Between a hardened disc on a recliner's lead screw and the ball bearing behind it sits a drum, which passes 1,000 N of thrust (1,500 N at peak) and lets the disc rub on it at 336 rpm when a load is lowered. Along the axis from the 22 mm disc's face, a wrap spring needs a 22 mm cylinder from 0.3 to 7.7 mm; the bearing, with a 15 mm bore and a 21.4 mm inner ring, lies from 8 to 19 mm; the screw's 7.96 mm journal runs inside, and a 20 mm washer behind the bearing must press on its inner ring alone. It works in grease at 10% duty, and a year's need is 100,000.

The drum rubs on its face and in its bore, so I choose bronze that holds oil in its pores. All its steps lie along one axis, which suits pressing and sintering. Neck and bore are sized afterwards, and the piece is filled with oil.

The rubbing face is a ring from 15 to 22 mm diameter: 1,000 N on 203 mm² is 4.9 MPa. A 0.5 mm recess keeps its centre clear.

The 22 mm barrel is 8 mm long and ends in the shoulder that hands the thrust to the bearing's inner ring. The neck is 15.005 mm, a light press fit in the bearing. It ends 0.5 mm short of the bearing's back, so the washer can't touch it. The 8 mm bore gives the journal 0.04 mm play. Each outside chamfer ends in a 0.2 mm land, which spares the punches a feather edge.

The model, in build123d:

```python
"""Brake drum. Oil-filled bronze, along +Z from its rubbing face. The neck carries the ball bearing; stock is what sizing takes off neck and bore."""

from build123d import *

SEAT_END = 40
BEARING_X = 50
BEARING_BORE = 15
BEARING_W = 11
DISC_T = 2
DRUM_X = SEAT_END + DISC_T
DRUM_D, DRUM_RECESS_D, DRUM_RECESS, DRUM_BORE, DRUM_SHORT = 22, 15, 0.5, 8, 0.5
DRUM_NECK_D = BEARING_BORE + 0.005  # the middle of ISO 286 k5, a light press fit in the bearing


def turned(points):
    """Half section, as (radius, z), of a piece that is round about Z."""
    with BuildSketch(Plane.XZ) as section:
        Polygon(*points, align=None)
    return section.sketch


stock = 0

r, neck, bore, shoulder = DRUM_D / 2, DRUM_NECK_D / 2 + stock, DRUM_BORE / 2 - stock, BEARING_X - DRUM_X
end, edge, land = shoulder + BEARING_W - DRUM_SHORT, 0.3, 0.2  # each chamfer ends in a land, which spares the punches a feather edge
with BuildPart() as drum:
    revolve(turned([(DRUM_RECESS_D / 2, 0), (r, 0), (r, shoulder - edge), (r - land, shoulder - edge), (r - land - edge, shoulder), (neck, shoulder),
                    (neck, end - edge), (neck - land, end - edge), (neck - land - edge, end), (bore, end),
                    (bore, DRUM_RECESS + edge), (bore + land, DRUM_RECESS + edge), (bore + land + edge, DRUM_RECESS), (DRUM_RECESS_D / 2 - DRUM_RECESS, DRUM_RECESS)]))

result = drum.part
```
